If a lift chain goes slack it can climb off its pulley. Design the guard that stops this.

It mounts on a crosshead whose flat top measures 90 across and 80 deep, with two M6 threads 56 mm apart, 12 mm deep. The datum is the middle of that top. A pulley shaft runs across, 60 mm below it, and ends 89.1 mm to the right and 105.4 mm to the left. A chain pulley sits on each side of the crosshead, and a cable sheave outside the left one, all 103 mm in diameter. The chains are 15 mm thick, and their inner face runs at a radius of 40 mm.

The guard rides up and down with the crosshead and takes only the push of a slack chain. 150 a year.

To leave its pulley, a chain has to climb from a radius of 40 mm over a flange at 51.5, which is 11.5 mm. Lying in place, its back is at 55. A strip flat on the crosshead's top is 60 mm from the axis and leaves 5 mm, so the chain cannot get out.

The hoop is a 3 mm S235 strip, 50 mm wide, laser-cut and bent twice to an inside radius of 10 mm. Its legs reach 80 mm down, past the shaft's ends, with 2 mm between. The left leg stands further out because the sheave is on that side.

Two 6.6 mm holes match the threads, and it comes off upwards when a chain is changed.

The part in FreeCAD (millimetres):

```python
"""Chain hoop. Keeps the chains from jumping off their pulleys."""

import FreeCAD as App
import Part
from FreeCAD import Vector

CROSSHEAD = (90, 80, 120)
PULLEY_W = 32
SHEAVE_W = 16
PLAY = 0.3
BUSH_FLANGE = 2
THRUST_WASHER_T = 2.5
PULLEY_X = CROSSHEAD[0] / 2 + PLAY + BUSH_FLANGE
SHEAVE_X = PULLEY_X + PULLEY_W + BUSH_FLANGE + PLAY
CLIP_X = (-(SHEAVE_X + SHEAVE_W + PLAY + THRUST_WASHER_T), SHEAVE_X + THRUST_WASHER_T)
HOOP_T, HOOP_PITCH = 3, 56
CLEAR = {3: 3.4, 4: 4.5, 5: 5.5, 6: 6.6, 8: 9, 10: 11, 12: 13.5}
SIDES = (-1, 1)


def disc(d, z0, z1, x, y):
    return Part.makeCylinder(d / 2, z1 - z0, Vector(x, y, z0))


def block(x0, x1, z0, z1, r):
    """A block 50 wide, with its two top edges along y rounded."""
    box = Part.makeBox(x1 - x0, 50, z1 - z0, Vector(x0, -25, z0))
    edges = [e for e in box.Edges
             if abs(e.CenterOfMass.z - z1) < 0.01 and abs(e.CenterOfMass.y) < 0.01]
    return box.makeFillet(r, edges)


HOOP_HOLES = [(s * HOOP_PITCH / 2, 0) for s in SIDES]

left, right, top = CLIP_X[0] - 10, CLIP_X[1] + 10, HOOP_T
hoop = block(left, right, -80, top, 10 + HOOP_T)
hoop = hoop.cut(block(left + HOOP_T, right - HOOP_T, -80, top - HOOP_T, 10))
for x, y in HOOP_HOLES:
    hoop = hoop.cut(disc(CLEAR[6], 0, HOOP_T, x, y))

result = hoop
Part.show(result)
```
